- Covers the motor and the bearing tower where they stand out of a toy quadcopter's arm, and stops the motor from working upward by more than 0.5 mm.
- Datum: the rotor axis at the top of the motor's sleeve; x outward along the arm, z up, in mm.
- Under it: motor can, 7 across, axis at x -6.75, top at z 7.7; bearing tower, 6 across, top at z 7.1.
- It stands on the sleeve, at z 0, and comes up through an opening in the upper shell: radius 5.15 round the rotor axis, 4.85 round the motor's, joined by straight sides. A notch at its inboard end, 2.6 wide and out to x -12.6, lets the motor's leads through. The shell's underside is at z 1.0 and is flat for 0.85 round the opening.
- A turning adapter, 4.4 across, passes up through it on the rotor axis. The propeller's hub begins at z 9.5.
- Two 0.6 leads rise from the can at x -7.9 and go down into the arm at x -11.9.
- Indoor and lawn use; 800,000 a year.

The shell can do the fastening. A 1 mm flange fills the height between sleeve and shell, so closing the shell traps the collar without a screw. The flange reaches 0.65 mm beyond the opening all round, except at the notch for the leads, where it is slotted, and at the middle of each side of the motor, where a window cuts through it.

The plan is a teardrop that follows the opening. Height is tight: the roof's underside is at z 8.0, 0.3 mm over the motor, and its top at 9.0, 0.5 mm under the propeller's hub. That leaves a 1 mm roof, and the walls are about the same.

A 5.4 mm hole clears the turning adapter by 0.5 mm a side. A slot 2.6 mm wide runs through the roof, the inboard end and the flange, so the leads can be laid in after the motor is seated. Each side also has a 1.4 mm window beside the motor.

ABS matches the shell and moulds well at this wall. All openings are formed along the mould's own direction, so it needs no slides.

The model, in CadQuery:

```python
"""Motor collar. The notched cover over motor and bearing tower; its flange lies under the upper shell.

Heights are above the craft's floor: the top of the motor's sleeve, z 0 in the brief, is at 65.5 here.
"""

import math
import cadquery as cq

DRAFT = 1.0
MODULE = 0.3
GEAR_TEETH = 36
PINION_TEETH = 9
CENTRES = MODULE * (GEAR_TEETH + PINION_TEETH) / 2
SLEEVE_TOP = 65.5
COLLAR_R, COLLAR_TAIL_R, COLLAR_TOP, COLLAR_WALL = 4.9, 4.6, 74.5, 1
COLLAR_WINDOW_W, COLLAR_WINDOW_TOP, COLLAR_HUB_HOLE = 1.4, 71, 5.4
LEAD_SLOT, LEAD_X = 2.6, -11.9  # the motor's leads dive into the arm here


def lean(height, degrees=DRAFT):
    return height * math.tan(math.radians(degrees))


def polar(radius, degrees, x=0):
    return (x + radius * math.cos(math.radians(degrees)), radius * math.sin(math.radians(degrees)))


def pad(x, y, length, width, root, tip, draft=DRAFT, corner=0):
    """A drafted block, length by width at the height tip and larger toward root."""

    def outline(more):
        sketch = cq.Sketch().rect(length + 2 * more, width + 2 * more)
        return sketch.vertices().fillet(corner + more).reset() if corner else sketch

    grow = lean(abs(tip - root), draft)
    return (
        cq.Workplane("XY", origin=(x, y, root))
        .placeSketch(outline(grow), outline(0).moved(cq.Location((0, 0, tip - root))))
        .loft(ruled=True)
    )


def drop(r, tail_r, root, tip, draft=DRAFT):
    """A drafted teardrop round the rotor axis and the motor axis, with these radii at the height tip."""
    turn = math.degrees(math.acos((tail_r - r) / CENTRES))
    block = cq.Workplane("XY")
    for z, more in ((root, lean(abs(tip - root), draft)), (tip, 0)):
        head, tail = r + more, tail_r + more
        block = (
            block.copyWorkplane(cq.Workplane("XY", origin=(0, 0, z)))
            .moveTo(*polar(head, -turn))
            .threePointArc(polar(head, 0), polar(head, turn))
            .lineTo(*polar(tail, turn, -CENTRES))
            .threePointArc(polar(tail, 180, -CENTRES), polar(tail, -turn, -CENTRES))
            .close()
        )
    return block.loft(ruled=True)


under = COLLAR_TOP - COLLAR_WALL
room = drop(COLLAR_R - COLLAR_WALL, COLLAR_TAIL_R - COLLAR_WALL, SLEEVE_TOP, under)
window = pad(-CENTRES, 0, COLLAR_WINDOW_W, 3 * COLLAR_R, SLEEVE_TOP, COLLAR_WINDOW_TOP)
hub_hole = (
    cq.Workplane("XY", origin=(0, 0, under))
    .circle(COLLAR_HUB_HOLE / 2)
    .extrude(COLLAR_WALL, taper=-DRAFT)
)
lead_slot = pad(LEAD_X + 1.5, 0, 10.4, LEAD_SLOT, SLEEVE_TOP, COLLAR_TOP, 1, 0.8)

result = (
    drop(COLLAR_R, COLLAR_TAIL_R, SLEEVE_TOP, COLLAR_TOP)
    .faces(">Z")
    .edges()
    .fillet(0.5)
    .union(drop(COLLAR_R + 0.9, COLLAR_TAIL_R + 0.9, SLEEVE_TOP, SLEEVE_TOP + COLLAR_WALL))
    .cut(room)
    .cut(window)
    .cut(hub_hole)
    .cut(lead_slot)
)
```
